This part joins a hip drive to the thigh of a walking robot and passes on up to 32 N m. Take the hip axis as origin, x along the thigh and z outward from its middle. The drive's hub faces the thigh at z = 22, with a 23 mm recess 2 mm deep, six M3 threads on a 28.8 mm circle starting at 30°, and a 3 mm dowel at x = 14.4 standing 3.5 mm out. The drive's fixed 56 mm boss begins at z = 22.7. The thigh's flat side lies at z = 14, from x = 54 to 78 and 58 mm wide; it has M3 threads at x = 60 and 72, y = 0 and ±11, and 3 mm dowels at x = 72, y = ±5.5. A belt pulley turns on the same axis inside the thigh, and its 12 × 21 × 5 mm bearing, starting at z = 14, puts 700 N on this part. Eight a year.

Torque enters on a small circle and leaves through a short row of holes. If the two dowels took all 32 N m across their 11 mm spacing, each would carry 2900 N. On a 3 mm pin in a 4 mm plate that is 242 MPa, close to the yield of 6061, so I mill the part from 7075-T6.

The 4 mm plate lies on the thigh's side and runs from a 60 mm round to the 58 mm wide end. A 40 mm hub rises to the drive's face, with a 22.97 mm pilot, 1.8 mm high.

The six screws go in from the thigh side. Their 6 mm counterbores are 3.5 mm deep, which sinks the 3 mm heads clear of the pulley. Between them, a 20.99 mm seat holds the bearing's outer ring with a light press, and a 17 mm bore leaves a lip behind it.

The seat and outline are cut first, then the part is turned over for the hub.

CAD program (OpenSCAD, mm):

```openscad
// Root plate.

$fn = 96;

HIP_HALF = 70;  // middle of the thigh to the back of a hip drive
CLEAR_3 = 3.4;
COUNTERBORE_3 = 6;
SLIP = 0.03;  // comes off every spigot
LEAD_IN = 0.3;
DOWEL = 3;
DOWEL_SLIP = 3.02;
B6707 = [35, 44, 5];
B6801 = [12, 21, 5];
LIP = 17;
PRESS = 0.01;  // one ring of each bearing is pressed lightly and the other slides, so that it keeps its play and no press goes through its balls
SEAT = B6801[1] - PRESS;
DRIVE_LENGTH = 48;
END_PLAY = 0.1;
// the output's face; six screws and a dowel
PILOT_D = 23;
PILOT_HIGH = 1.8;
HUB_CIRCLE = 14.4;
HUB_ANGLES = [30, 90, 150, 210, 270, 330];
TUBE_THICK = 28;
TUBE_X = 78;
SIDE_IN = TUBE_THICK / 2;
SIDE_OUT = 18;
HUB_FACE = HIP_HALF - DRIVE_LENGTH;
ROOT_D = 60;
END_HEAD = 24;
END_HALF = 29;
END_ROWS = [6, 18];
END_SCREWS = [-11, 0, 11];
END_DOWELS = [-5.5, 5.5];
CORNER = 1.5;
eps = 0.01;

function polar(r, angle) = [r * cos(angle), r * sin(angle)];

function arc(centre, r, from, to, steps) =
    [for (i = [0:steps]) centre + polar(r, from + (to - from) * i / steps)];

// A cylinder between two heights.
module disc(d, z0, z1) {
    translate([0, 0, min(z0, z1)])
        cylinder(d = d, h = abs(z1 - z0));
}

// A blind dowel hole down from the face at z, with its drilled hole beyond.
module reamed(d, z, depth) {
    disc(d, z + eps, z - depth);
    disc(DOWEL - 0.2, z + eps, z - depth - 0.6);
}

// What is bolted to an output at the height face: clearance holes, counterbores from back up to seat, and the dowel's hole.
module output_mate(face, seat, back) {
    for (a = HUB_ANGLES)
        translate(polar(HUB_CIRCLE, a)) {
            disc(CLEAR_3, seat - eps, face + eps);
            disc(COUNTERBORE_3, back - eps, seat);
        }
    translate([HUB_CIRCLE, 0])
        reamed(DOWEL_SLIP, face, 4.5);
}

// A plate round the joint that reaches over the collar at the end of the tube.
module side_outline() {
    r = ROOT_D / 2;
    shoulder = TUBE_X - END_HEAD;
    touch = atan2(END_HALF, shoulder) + acos(r / norm([shoulder, END_HALF]));
    polygon(concat(
        arc([0, 0], r, touch, 360 - touch, 120),
        [[shoulder, -END_HALF]],
        arc([TUBE_X - CORNER, -END_HALF + CORNER], CORNER, -90, 0, 24),
        arc([TUBE_X - CORNER, END_HALF - CORNER], CORNER, 0, 90, 24),
        [[shoulder, END_HALF]]
    ));
}

// The places of screws and of dowels at the tube's end.
module end_holes() {
    for (x = END_ROWS, y = END_SCREWS)
        translate([TUBE_X - x, y])
            disc(CLEAR_3, SIDE_IN - eps, SIDE_OUT + eps);
    for (y = END_DOWELS)
        translate([TUBE_X - END_ROWS[0], y])
            disc(DOWEL_SLIP, SIDE_IN - eps, SIDE_OUT + eps);
}

// The seat of a pulley's bearing, which is pressed in.
module side_bearing() {
    disc(SEAT, SIDE_IN - eps, SIDE_IN + B6801[2] + END_PLAY);
    disc(LIP, SIDE_IN - eps, HUB_FACE + 2);
    translate([0, 0, SIDE_IN - eps])
        cylinder(r1 = SEAT / 2 + LEAD_IN + eps, r2 = SEAT / 2 - eps, h = LEAD_IN + 2 * eps);
}

module pilot() {
    d = PILOT_D - SLIP;
    top = HUB_FACE + PILOT_HIGH;
    rotate_extrude()
        polygon([
            [0, HUB_FACE - eps],
            [d / 2, HUB_FACE - eps],
            [d / 2, top - LEAD_IN],
            [d / 2 - LEAD_IN, top],
            [0, top]
        ]);
}

difference() {
    union() {
        translate([0, 0, SIDE_IN])
            linear_extrude(SIDE_OUT - SIDE_IN)
                side_outline();
        disc(B6707[0] + 5, SIDE_OUT - eps, HUB_FACE);
        pilot();
    }
    end_holes();
    output_mate(HUB_FACE, HUB_FACE - 4.5, SIDE_IN);
    side_bearing();
}
```
